Each end of a motor's hollow magnet shaft needs a plug that carries the load thread, 2,000 a year in all. It fits a stainless tube of 23 mm bore and 1 mm wall, flush with the tube's end; the magnet stack begins 38 mm inside, and an M4 rod on the axis sticks 6 mm out of it. The outer end offers a 1/2-20 UNF female thread: at the working end it passes 425 N, or 11 kN in a crash with the load on, and at the other a stop screw reaching 14 mm below the end face pulls with up to 14 kN in a crash, all of which must go into the tube, in the wet.

The plug must pass 14 kN into a thin tube, so adhesive alone is not trusted. Eight flats, 21.4 mm across and 14 mm long, are milled in the outer end, each with a round groove 4 mm wide and 0.8 mm deep. The tube is pressed into them, and the full 22.8 mm round behind can't pull out past it unless the crimp opens, which a crash test must check. The 0.1 mm gap to the bore takes adhesive.

Stainless 303 turns and taps well and stands the wet. The plug is 38 mm long. A square recess, 15.5 mm wide and 2.5 mm deep, lies in the face with its corners between the grooves, which leaves 1.2 mm of wall. Below it come 14.5 mm of load thread. The stop screw uses 11.5 mm of that: with half of a 12 mm cylinder in shear, 14,000 / 217 = 65 MPa.

The inner end has 7.5 mm of M4 thread for the rod's 6 mm, and nearly 4 mm of solid metal parts the two holes.

CAD program (build123d, mm):

```python
"""Shaft end."""

import functools
import math
from build123d import *

LEAD_IN = 0.5
EDGE_BREAK = 0.3
POLE_PITCH = 25
SHAFT_D = 24.95
SHAFT_L = 381  # the tube's length
FLUTES, FLUTE_L, FLAT_AF, RUNOUT_R = 8, 14, 23.2, 8
GROOVE_D = 4
GROOVE_DEPTH = 0.7
CRIMP_WALL, END_D, END_GROOVE_D, END_GROOVE_L = 0.9, 22.8, 6, 15
RECESS_W, RECESS_R, RECESS_L = 15.5, 2.5, 2.5
EYE_D = 12.7
EYE_DRILL_D = 11.5
EYE_THREAD_L, EYE_HOLE_L = 17, 22
ROD_D = 4
ROD_PITCH = 0.7
ROD_THREAD_L = 7.5
ROD_HOLE_L = 9.5
MAGNETS = 12
MAGNET_L = 20
POLE_L = POLE_PITCH - MAGNET_L
CORE_L = MAGNETS * POLE_PITCH + POLE_L
END_L = (SHAFT_L - CORE_L) / 2
END_AF = FLAT_AF - 2 * CRIMP_WALL
GROOVE_AT = FLAT_AF / 2 - GROOVE_DEPTH + GROOVE_D / 2
DRILL_POINT = 140
DOWN = (Align.CENTER, Align.CENTER, Align.MAX)


def turned(*outline):
    """A half section from (radius, z) corners, to be revolved about z."""
    with BuildSketch(Plane.XZ) as half:
        with BuildLine():
            Polyline(*outline, close=True)
        make_face()
    return half.sketch


def tapped_hole(d, drill_d, thread_l, hole_l, mouth=EDGE_BREAK):
    """A blind tapped hole down from z = 0, with its countersink and the drill's point."""
    point = drill_d / 2 / math.tan(math.radians(DRILL_POINT / 2))
    with BuildPart() as hole:
        revolve(turned((0, 0), (d / 2 + mouth, 0), (d / 2, -mouth), (d / 2, -thread_l), (drill_d / 2, -thread_l), (drill_d / 2, -hole_l), (0, -hole_l - point)), Axis.Z)
    return hole.part


def flutes(across_flats, groove):
    """What eight flats take from an end at z = 0. Each runs out in an arc, and has a groove down its middle."""
    with BuildPart() as flute:
        with BuildSketch(Plane.XZ):
            with Locations((across_flats / 2 + RUNOUT_R, 0)):
                SlotCenterToCenter(2 * FLUTE_L, 2 * RUNOUT_R, 90)
        extrude(amount=SHAFT_D / 4, both=True)
        with Locations((GROOVE_AT, 0, 0)):
            add(groove)
    return [place * flute.part for place in PolarLocations(0, FLUTES, 180 / FLUTES)]


@functools.cache
def end_flutes():
    """Milled in the shaft end. The tube is pressed into them, and the round part behind can't pass."""
    with BuildPart() as groove:
        Cylinder(END_GROOVE_D / 2, END_GROOVE_L, align=DOWN)
        with Locations((0, 0, -END_GROOVE_L)):
            Sphere(END_GROOVE_D / 2)
    return flutes(END_AF, groove.part)


eye = tapped_hole(EYE_D, EYE_DRILL_D, EYE_THREAD_L - RECESS_L, EYE_HOLE_L - RECESS_L, LEAD_IN)
rod = tapped_hole(ROD_D, ROD_D - ROD_PITCH, ROD_THREAD_L, ROD_HOLE_L)
fluting = end_flutes()
with BuildPart() as end:
    revolve(turned((0, -END_L), (END_D / 2 - LEAD_IN, -END_L), (END_D / 2, 2 * LEAD_IN - END_L), (END_D / 2, -EDGE_BREAK), (END_D / 2 - EDGE_BREAK, 0), (0, 0)), Axis.Z)
    add(fluting, mode=Mode.SUBTRACT)
    with BuildSketch():
        RectangleRounded(RECESS_W, RECESS_W, RECESS_R, rotation=45)
    extrude(amount=-RECESS_L, mode=Mode.SUBTRACT)
    with Locations((0, 0, -RECESS_L)):
        add(eye, mode=Mode.SUBTRACT)
    with Locations(Pos(0, 0, -END_L) * Rot(180, 0, 0)):
        add(rod, mode=Mode.SUBTRACT)

result = end.part
```
